- Carries an optical encoder's light source and sensor boards on the rear of a small motor, at about 80 °C.
- Datum: the bracket's rear face, z = 0, rearward positive, and the shaft axis.
- Bracket: a 16 mm recess, true to the shaft; two M1.6 threads at 9.9 radius on diagonal A.
- Turning parts: a hub 5.6 across, widening to 7 from z = 3.4; a glass disc 15 across from z = 6.6 to 7.1.
- Emitter board: 0.8 thick, below the disc, with a diode 2.6 high and solder tails 0.4 long underneath, near the board's edge.
- Detector board: its sensor is 0.9 thick and needs a 0.4 gap to the disc. It must sit within 0.15 of the disc's tracks without adjustment.
- Cover: 18 square inside. Two M2 screws pass at 11 radius on diagonal B.
- One per motor, 20,000 a year.

The sensor's place depends on one chain: recess, holder, board. I make the holder a single moulding, so that chain has no adjustable joint. PPS with 40% glass keeps its size at 80 °C.

A spigot, 15.9 across and 1.5 long, centres it in the recess. The base is 17.7 square and 1 thick, with two corners cut at 9.6 from the axis to pass the M2 screws.

Post height follows from the disc: 7.1 + 0.4 + 0.9 = 8.4. Two 3.6 posts on diagonal A take the M1.6 screws through the boards into the bracket, and stand 0.6 clear of the disc. Two thinner pillars end in 1.0 pegs, 0.7 high, which locate the detector board. The posts' screw holes have clearance and couldn't do that.

A round seat raises the emitter board 0.6 above the base, clear of its 0.4 solder tails. Posts and pillars taper by half a degree a side for release.

CAD program (build123d, mm):

```python
"""Optics holder."""

import math
from build123d import *

FRAME = 20
FRONT_L = 14
REAR_L = 18
LAM_T, LAM_COUNT = 0.5, 70
STACK_L = LAM_T * LAM_COUNT
X_STACK = FRONT_L
X_REAR = X_STACK + STACK_L
X_COVER = X_REAR + REAR_L
TIE_ANGLES, DOWEL_ANGLES = (45, 225), (135, 315)
MOULD_DRAFT = 1
M16_CLEAR = 1.8
RING_CHAMFER = 0.15
RECESS_DEPTH = 5.5
BEARING_NIP = 0.2  # the rear bearing stands 0.04 to 0.24 proud of its seat, so the retainer always clamps it
X_RETAINER = X_COVER - RECESS_DEPTH + BEARING_NIP
HUB_L = 11.9
DISC_T = 0.5
DISC_GAP = 0.4
SENSOR = (5, 5, 0.9)
HOLDER_W, HOLDER_T, HOLDER_BORE, SEAT_D, SEAT_H = 17.7, 1, 9, 11.4, 0.6
SPIGOT_D, SPIGOT_H, SPIGOT_WALL = 15.9, 1.5, 0.9
POST_R, POST_D, CORNER_CUT = 9.9, 3.6, 9.6
PEG_AT = (-4.7, 7.7)
PEG_D = 1
PEG_H = 0.7
PILLAR_D = 2
X_HUB = X_RETAINER  # on the rear bearing's inner ring
X_DISC = X_HUB + HUB_L
X_DETECTOR = X_DISC + DISC_T + DISC_GAP + SENSOR[2]


def polar(radius, angle):
    return radius * math.cos(math.radians(angle)), radius * math.sin(math.radians(angle))


def slope(angle):
    return math.tan(math.radians(angle))


POSTS = [polar(POST_R, a) for a in DOWEL_ANGLES]
PEGS = [PEG_AT, (-PEG_AT[0], -PEG_AT[1])]


def turned(points):
    """A solid of revolution about z, from its (radius, z) outline."""
    with BuildPart() as solid:
        with BuildSketch(Plane.XZ):
            Polygon(*points, align=None)
        revolve(axis=Axis.Z)
    return solid.part


def inner_square(width):
    """A plate that fits the encoder cover, with two corners cut to pass the end plate's screws."""
    with BuildSketch() as plate:
        Rectangle(width, width)
        Rectangle(2 * CORNER_CUT, 2 * FRAME, rotation=TIE_ANGLES[0], mode=Mode.INTERSECT)
        fillet(plate.vertices(), 1)
    return plate.sketch


post_h = X_DETECTOR - X_COVER
lean = (post_h - HOLDER_T) * slope(MOULD_DRAFT / 2)
with BuildPart() as holder:
    extrude(inner_square(HOLDER_W), amount=HOLDER_T)
    add(turned([(SPIGOT_D / 2 - SPIGOT_WALL, 0), (SPIGOT_D / 2 - SPIGOT_WALL, -SPIGOT_H), (SPIGOT_D / 2, -SPIGOT_H), (SPIGOT_D / 2, 0)]))
    Cylinder(SEAT_D / 2, HOLDER_T + SEAT_H, align=(Align.CENTER, Align.CENTER, Align.MIN))
    Hole(HOLDER_BORE / 2)
    for places, d in ((POSTS, POST_D), (PEGS, PILLAR_D)):
        with Locations(*[(x, y, HOLDER_T) for x, y in places]):
            Cone(d / 2, d / 2 - lean, post_h - HOLDER_T, align=(Align.CENTER, Align.CENTER, Align.MIN))
    with Locations(*[(x, y, post_h) for x, y in PEGS]):
        Cylinder(PEG_D / 2, PEG_H, align=(Align.CENTER, Align.CENTER, Align.MIN))
    chamfer(holder.edges().group_by(Axis.Z)[-1], RING_CHAMFER)
    with Locations(*[(x, y, post_h / 2) for x, y in POSTS]):
        Cone(M16_CLEAR / 2, M16_CLEAR / 2 + post_h * slope(MOULD_DRAFT / 2), post_h, mode=Mode.SUBTRACT)

result = holder.part
```
